- Job: carries the pin on which a sprayer boom's wing tilts, and joins the wing's two root ears.
- Datum: the middle of the pin's length.
- The pin is 29.9 mm in diameter and must not turn in this piece. It has a hole for an M10 cross bolt 28 mm to one side of the datum.
- The root ears are 8 mm plates centred 81.5 mm either side. Their holes will be cut to suit.
- The pin's ends turn in bushes on a hinge post, whose flange faces are 201 mm apart. The piece fits between them.
- Load: about 48 kN across the pin, shared by its two ends.
- Outdoors; 300 a year.

With 201 mm between the bush flanges, a 200 mm tube leaves 0.5 mm of play at each end and supports the pin almost up to its bearings. That keeps the pin's overhang short.

The tube is S355, turned to 50 mm and bored 30.2 mm, so its wall is 9.9 mm. It passes through both ears and is welded to them, which ties them together and keeps their holes in line. Each end stands 14.5 mm beyond its ear and leaves room for the weld. A 10.5 mm cross hole, 28 mm from the middle, takes the bolt that makes the pin turn with the wing. The ends have 1 mm chamfers.

The part in FreeCAD (millimetres):

```python
"""Pin tube."""

import FreeCAD as App
import Part
from FreeCAD import Vector

TILT_PIN = 30
EAR_Y = 102.5
TILT_BOSS = 50
TILT_BOLT_Y = -28

length = 2 * (EAR_Y - 2.5)

base = Vector(0, 0, -length / 2)
tube = Part.makeCylinder(TILT_BOSS / 2, length, base).cut(
    Part.makeCylinder((TILT_PIN + 0.2) / 2, length, base)
)
rims = [e for e in tube.Edges if isinstance(e.Curve, Part.Circle)]
tube = tube.makeChamfer(1, rims)

bolt_hole = Part.makeCylinder(
    10.5 / 2, 2 * TILT_BOSS, Vector(0, -TILT_BOSS, TILT_BOLT_Y), Vector(0, 1, 0)
)

result = tube.cut(bolt_hole)
Part.show(result)
```
